A belt pulley at the end of a linear axis turns between two arms. Design one arm. Distances run from the pulley's mid-plane and from the beam's end face.
- End face: two M5 clearance holes 19 mm apart and a 4 mm dowel hole midway, all 16 mm from the mid-plane.
- Pulley axis: 41 mm out from the end face, in line with the dowel.
- Bearing 6900 (10 x 22 x 6 mm): its inner side is 13.5 mm from the mid-plane. The outer ring must slide, with 0.1 mm of end play on this side.
- Turning parts inside: a 19 mm hub reaches 10.2 mm from the mid-plane, and a 13 mm nose goes on to the bearing.
- A circlip outside the bearing ends at 20.5 mm.
- Load: up to 270 N, pulling the bearing toward the end face.
- Indoors, dry. 900 a year.

The load pushes the arm straight onto the end face: 270 / (32 x 11) = 0.8 MPa. Strength therefore doesn't set the size; the bearing does. I mill a plain 6061 block, 59 x 32 x 11 mm. Its inner side lies 10.5 mm from the mid-plane, 0.3 mm clear of the turning hub.

The bearing seat is bored 22.01 mm, so that the ring can slide, and 8.1 mm deep from outside. That leaves a 2.9 mm shoulder with the asked 0.1 mm of play, and sinks both bearing and circlip below the outer face. An 18 mm hole through the shoulder clears the 13 mm nose. The walls round the seat are 5 mm at the sides and 7 mm at the tip.

Two M5 threads, 12.5 mm deep, hold the arm. A dowel pressed in between them sets its place on the end face, but not its angle: in 5.5 mm clearance holes the arm can turn on the dowel by 0.25 / 9.5, or 1.5°, and a deep groove ball bearing stands less than 0.2°. So hold a straight bar across the sides of both arms while the screws are tightened; the two bearings then line up.

CAD program (CadQuery, mm):

```python
"""Fork cheek: one arm. The origin is on the pulley's axis at the arm's inner side, 10.5 mm from the mid-plane; z points outward, and the end face is at x = -41."""

import cadquery as cq

SIDES = (1, -1)
PITCH = {3: 0.5, 4: 0.7, 5: 0.8, 6: 1.0}  # ISO 261 coarse
LEAD_IN = 0.3
BEARING_PLAY, BEARING_FLOAT = 0.01, 0.2  # outer rings slide in seats of H7, and each shaft has end play
DOWEL_PRESS = 0.02  # seats of dowels (P7) are so much under size
DOWEL_D, DOWEL_LENGTH = 4, 10  # ISO 2338, pressed into one piece and sliding in the other
BEARINGS = {6900: (22, 6, 13.8, 10), 6800: (19, 5, 12.9, 10), 6000: (26, 8, 15.1, 10)}  # outside, width, inner ring, bore

RAIL_LENGTH = 1022
PULLEY_X = 552
CHEEK_T = 11
CHEEK_W = 32
CHEEK_NOSE = 18
CHEEK_ROOT = PULLEY_X - RAIL_LENGTH / 2
CHEEK_SHOULDER = 3
CHEEK_BORE = 18
CHEEK_SCREW_SPACING = 19
CHEEK_SEAT_D = BEARINGS[6900][0] + BEARING_PLAY
CHEEK_SEAT_DEPTH = CHEEK_T - CHEEK_SHOULDER + BEARING_FLOAT / 2
CHEEK_THREAD_D, CHEEK_THREAD_DEPTH = 5, 12.5
CHEEK_THREADS = [(s * CHEEK_SCREW_SPACING / 2, 0) for s in SIDES]
DOWEL_HOLE_D = DOWEL_D - DOWEL_PRESS
DOWEL_HOLE_DEPTH = DOWEL_LENGTH / 2 + 0.5

# Arm with the bearing's seat
cheek = (
    cq.Workplane("XY", origin=(-CHEEK_ROOT, 0, 0))
    .box(CHEEK_ROOT + CHEEK_NOSE, CHEEK_W, CHEEK_T, centered=(False, True, False))
    .faces(">Z")
    .workplane(origin=(0, 0, CHEEK_T))
    .cboreHole(CHEEK_BORE, CHEEK_SEAT_D, CHEEK_SEAT_DEPTH)
    .faces(">Z")
    .edges("%CIRCLE")
    .chamfer(LEAD_IN)
)

# Threads and dowel hole in the end face, each with the drilling before the tap or reamer
cheek = (
    cheek.faces("<X")
    .workplane(origin=(-CHEEK_ROOT, 0, CHEEK_T / 2))
    .pushPoints(CHEEK_THREADS)
    .hole(CHEEK_THREAD_D, CHEEK_THREAD_DEPTH)
    .pushPoints(CHEEK_THREADS)
    .hole(CHEEK_THREAD_D - PITCH[CHEEK_THREAD_D], CHEEK_THREAD_DEPTH + 3 * PITCH[CHEEK_THREAD_D])
    .pushPoints([(0, 0)])
    .hole(DOWEL_HOLE_D, DOWEL_HOLE_DEPTH)
    .pushPoints([(0, 0)])
    .hole(round(DOWEL_HOLE_D - 0.2, 1), DOWEL_HOLE_DEPTH + 1)
)

# Lead-in of the dowel hole, the smallest mouth in the end face
cheek = (
    cheek.faces("<X")
    .edges("%CIRCLE")
    .edges(cq.selectors.RadiusNthSelector(0))
    .chamfer(LEAD_IN)
)

result = cheek
```
